- Lowest block of a hydraulic hammer: guides and retains the chisel. Datum: lower face, on the chisel's axis; x sideways, y to the rear.
- Chisel: 100 mm. Lower bush: 135 mm outside, entering 110 mm. Upper bush: 130 mm outside, 170 mm long, top at 365, pushed upward by the chisel.
- Two retainers, oval bars 28 × 64 × 151.6 mm, lie along y at x = ±50, height 150.
- Hammer cylinder on top, at 445: spigot 130 × 10 mm. Its piston's 100 mm shank comes through.
- Four M30 × 2 tie rods at (±72, ±78) enter 50 mm.
- The welded case leaves 230 × 300 mm inside; replaceable pads guide the block in it.
- Loads: 20 kN thrust; an estimated 2 MN shock on both retainers when rock gives way.
- Grease for the chisel, clean air for the space under the piston.
- 40 a year.

A sawn block of quenched and tempered 42CrMo4, 200 × 220 × 445 mm, holds everything. Pad seats and retainer slots are milled, then the bore is turned in steps. The upper bush stops against the step from 130 to 104 mm, which takes the chisel's thrust.

The retainer slots run right through, 28.5 mm wide with round ends, so they have no sharp corners. Each retainer bears on about 67 mm of slot: 1 MN over 67 × 28 mm is some 530 MPa, close to this steel's yield. The slots may bed in and need inspection after the first trials.

Cross holes of 16 mm take pins that trap the retainers and the lower bush. The tie rods' threads are 54 mm deep. Four 6 mm deep grooves, 90.5 mm high, hold the guide pads. Tapped ways in the rear face lead grease between the bushes and air in under the piston. Two M12 threads on top take eye bolts.

The part in FreeCAD (millimetres):

```python
"""Front head."""

import FreeCAD as App
import Part
from FreeCAD import Vector

PITCH = {3: 0.5, 4: 0.7, 5: 0.8, 6: 1, 8: 1.25, 10: 1.5, 12: 1.75, 16: 2, 20: 2.5, 24: 3}
GREASE_WAY = 9
NIPPLE = (10, 1)
CASE_FOOT_Z = -1560
FOOT_PLATE = (320, 390, 30)
CASE_Z = CASE_FOOT_Z + FOOT_PLATE[2]
RETAINER_Z = -1355
RETAINER_X = 50
STOP_PIN_Y = 84
BODY, BUFFER_T, TIE_ROD, TIE_PITCH, TIE_AT, TIE_THREAD = (200, 220), 25, 30, 2, (72, 78), 50
FRONT_H = 445
CYLINDER_H = 550
BODY_SPIGOT = (130, 10)
SPIGOT_LEAD = 1.5
FRONT_Z = CASE_Z + BUFFER_T
CYLINDER_Z = FRONT_Z + FRONT_H
BACK_Z = CYLINDER_Z + CYLINDER_H
LOWER_BUSH = (135, 130)
LOWER_BUSH_PROUD = 20
UPPER_BUSH = (130, 170)
THRUST_RING = (84, 20)
STRIKE_Z = -1160
RETAINER = (28, 151.6)
STOP_PIN = 16
LOCK_PIN_Z = -1435
TOOL_GREASE_Z = -1325
RETAINER_FLAT = 36  # oval bars, 28 x 64: the chisel brings 2 MN onto the two when it breaks through, which loads their slots close to yield
PISTON = [(80, 70), (100, 320), (112, 400), (100, 440), (112, 500), (98, 740)]  # diameters, and where each ends
SMALL_EYE = (12, 22)
EYE_HOLES = [(-86, 0), (86, 0)]
GAS_VALVE = (20, 1.5)
AIR_VALVE_Z = 400
PAD_Z = (FRONT_Z + 55, BACK_Z + 205)
PAD_SCREWS = 70
PAD_SEAT = (90.5, 6)


def corners(width, length):
    return [(x * width / 2, y * length / 2) for x in (-1, 1) for y in (-1, 1)]


def turned(points):
    """The solid of revolution about z of a half section's (r, z) points."""
    outline = Part.makePolygon([Vector(r, 0, z) for r, z in [*points, points[0]]])
    return Part.Face(outline).revolve(Vector(0, 0, 0), Vector(0, 0, 1), 360)


def drill(d, depth, thread):
    """The room of a drilled hole from z = 0 down, with the drill's point; thread: (diameter, depth) at its mouth."""
    mouth = [(thread[0] / 2, 0), (thread[0] / 2, -thread[1]), (d / 2, -thread[1])]
    return turned([(0, 0), *mouth, (d / 2, -depth), (0, -depth - 0.3 * d)])


def tap_drill(d, pitch=None):
    return round(d - (pitch or PITCH[d]) + 0.01, 1)


def tap(d, depth, pitch=None):
    return drill(tap_drill(d, pitch), depth + 3 * (pitch or PITCH[d]), (d, depth))


def facing(origin, outward):
    """A place whose z points outward."""
    return App.Placement(origin, App.Rotation(Vector(0, 0, 1), outward))


def placed(shape, place):
    return shape.transformed(place.toMatrix())


TIE_HOLES = corners(2 * TIE_AT[0], 2 * TIE_AT[1])
BODY_FACES = [Vector(1, 0, 0), Vector(-1, 0, 0), Vector(0, 1, 0), Vector(0, -1, 0)]


def pad_screws(z):
    """Where the wear pads' screws enter a block's four seats, and each seat's normal."""
    return [(n * (BODY[n.x == 0] / 2 - PAD_SEAT[1]) + Vector(n.y, n.x, 0) * (side * PAD_SCREWS / 2) + Vector(0, 0, z), n) for n in BODY_FACES for side in (-1, 1)]


UPPER_BUSH_TOP = STRIKE_Z + THRUST_RING[1] - FRONT_Z
FRONT_BORE = [(LOWER_BUSH[0], LOWER_BUSH[1] - LOWER_BUSH_PROUD), (UPPER_BUSH[0] + 1, UPPER_BUSH_TOP - UPPER_BUSH[1]), (UPPER_BUSH[0], UPPER_BUSH_TOP),
              (PISTON[1][0] + 4, FRONT_H - BODY_SPIGOT[1] - 1), (BODY_SPIGOT[0], FRONT_H)]
LOCK_PIN_X = LOWER_BUSH[0] / 2 + 0.5
RETAINER_SLOT = RETAINER[0] + 0.5
FRONT_CROSS_HOLES = [*[((BODY[0] / 2, side * STOP_PIN_Y, RETAINER_Z - FRONT_Z), (1, 0, 0), STOP_PIN) for side in (-1, 1)], ((LOCK_PIN_X, BODY[1] / 2, LOCK_PIN_Z - FRONT_Z), (0, 1, 0), STOP_PIN)]
PORT_DEPTH = 62
PAD_THREAD = 16
GAS_THREAD = 18


def bore_profile(steps, lead=(1, 1)):
    """(r, z) of a stepped bore from its diameters and their ends, with a lead-in at its mouth."""
    points, z = [], 0
    for d, end in steps:
        points += [(d / 2, z), (d / 2, end)]
        z = end
    return [(0, 0), (points[0][0] + lead[0], 0), (points[0][0], lead[1]), *points[1:], (0, z)]


def block(width, length, height, z):
    """A box centred on the z axis, with its underside at z."""
    return Part.makeBox(width, length, height, Vector(-width / 2, -length / 2, z))


def pad_seats(z):
    """The room of the four grooves that hold a block's wear pads, with their screws' threads."""
    height, depth = PAD_SEAT
    room = block(*BODY, height, z - height / 2)
    room = room.cut(block(*[size - 2 * depth for size in BODY], height, z - height / 2))
    screw = tap(8, PAD_THREAD)
    return room.multiFuse([placed(screw, facing(*place)) for place in pad_screws(z)])


def retainer_slot(x, z):
    """The room of a retainer's upright slot, right through the block along y."""
    r, h, y = RETAINER_SLOT / 2, RETAINER_FLAT / 2, -BODY[1]
    right_top, left_top = Vector(x + r, y, z + h), Vector(x - r, y, z + h)
    right_low, left_low = Vector(x + r, y, z - h), Vector(x - r, y, z - h)
    outline = Part.Wire([
        Part.Arc(right_top, Vector(x, y, z + h + r), left_top).toShape(),
        Part.LineSegment(left_top, left_low).toShape(),
        Part.Arc(left_low, Vector(x, y, z - h - r), right_low).toShape(),
        Part.LineSegment(right_low, right_top).toShape(),
    ])
    return Part.Face(outline).extrude(Vector(0, 2 * BODY[1], 0))


head = block(*BODY, FRONT_H, 0)

bore = bore_profile(FRONT_BORE)
spigot_r = BODY_SPIGOT[0] / 2
bore[-2:] = [(spigot_r, FRONT_H - SPIGOT_LEAD), (spigot_r + SPIGOT_LEAD, FRONT_H), (0, FRONT_H)]  # leads the spigot in and clears its root
head = head.cut(turned(bore))

tie_hole = tap(TIE_ROD, TIE_THREAD + 4, TIE_PITCH)
for x, y in TIE_HOLES:
    head = head.cut(tie_hole.translated(Vector(x, y, FRONT_H)))

for side in (-1, 1):
    head = head.cut(retainer_slot(side * RETAINER_X, RETAINER_Z - FRONT_Z))

for at, outward, d in FRONT_CROSS_HOLES:
    axis = Vector(*outward)
    head = head.cut(Part.makeCylinder(d / 2, 2 * FRONT_H, Vector(*at) - axis * FRONT_H, axis))

grease_port = drill(GREASE_WAY, PORT_DEPTH, (NIPPLE[0], 9))
head = head.cut(placed(grease_port, facing(Vector(0, BODY[1] / 2, TOOL_GREASE_Z - FRONT_Z), Vector(0, 1, 0))))

air_port = drill(tap_drill(*GAS_VALVE), PORT_DEPTH, (GAS_VALVE[0], GAS_THREAD))
head = head.cut(placed(air_port, facing(Vector(0, BODY[1] / 2, AIR_VALVE_Z), Vector(0, 1, 0))))

head = head.cut(pad_seats(PAD_Z[0] - FRONT_Z))

eye_hole = tap(*SMALL_EYE)
for x, y in EYE_HOLES:
    head = head.cut(eye_hole.translated(Vector(x, y, FRONT_H)))

result = head.removeSplitter()
Part.show(result)
```
